When a scrubber lifts its squeegee, the trailing arm may be swung to one side, and the lifted blade would then rub on a tyre. Design the fixed piece that brings the arm back to the middle as it rises.

Heights are from the floor, widths from the machine's centreline. The piece sits under the rear axle, a 50 mm round steel tube centred at 152 mm. The arm is a flat plate that swings up to 15° each way about an upright pin 165 mm ahead of the axle. Below the axle it is 61 mm wide to each side. Its top face is at 71 mm when working, and about 101 mm when fully lifted. In work it must swing freely.

The lifting actuator can push the arm up with about 740 N here. Wet, gritty surroundings. 300 a year.

Two ramps facing each other do the job with no moving part. At 15° the arm's edge reaches about 110 mm from the centre. Ramps that begin just there leave no margin: 1 mm of play or weld error puts the edge under the flat foot beside the ramp, which then holds the arm down instead of bringing it in. So the ramps begin at 116 mm, which gives about 5 mm of margin; full swing still needs a trial. They start 73 mm high, 2 mm above the working arm, and close in at 33° to 66 mm at a height of 105 mm. The lifted arm ends 4 mm below that roof with about 11 mm of play each side, so it is guided but can't jam.

All of this is one flat outline, so I cut it by laser from 8 mm S235, with no bends. The arm pushes in the plane of the plate, where it is stiff. The straight top edge, 200 mm long, lies against the underside of the axle tube and is welded there, which spreads the 740 N. The ramps' lower corners are rounded by 3 mm so that they don't dig into the arm, and the hollow corners at the roof by 4 mm, which eases the stress there. Powder coat follows welding.

The model, in CadQuery:

```python
"""Centring cam. Hangs under the axle: its ramps bring the rising arm to the middle, and keep the lifted beam off the tyres."""

import cadquery as cq

AXLE_Y, AXLE_Z = 1290, 152

AXLE_TUBE = (50, 5)
LUG_T = 8
BEAM_Z = 59
BEAM_T = 4
ARM_T = 8
ARM_Z = BEAM_Z + BEAM_T

top = AXLE_Z - AXLE_TUBE[0] / 2
tip = ARM_Z + ARM_T + 2

# The ramps begin 5 outside the arm's edge at full swing
half = [(66, 105), (116, tip), (126, tip), (126, 100), (100, top)]

cam = (
    cq.Workplane("XZ", origin=(0, AXLE_Y + LUG_T / 2, 0))
    .polyline(half + [(-x, z) for x, z in reversed(half)])
    .close()
    .extrude(LUG_T)
)
cam = cam.edges("|Y").filter(lambda e: abs(e.Center().z - 100) < 0.01).fillet(10)
cam = cam.edges("|Y").filter(lambda e: abs(e.Center().z - 105) < 0.01).fillet(4)
cam = cam.edges("|Y").edges("<Z").fillet(3)

result = cam
```
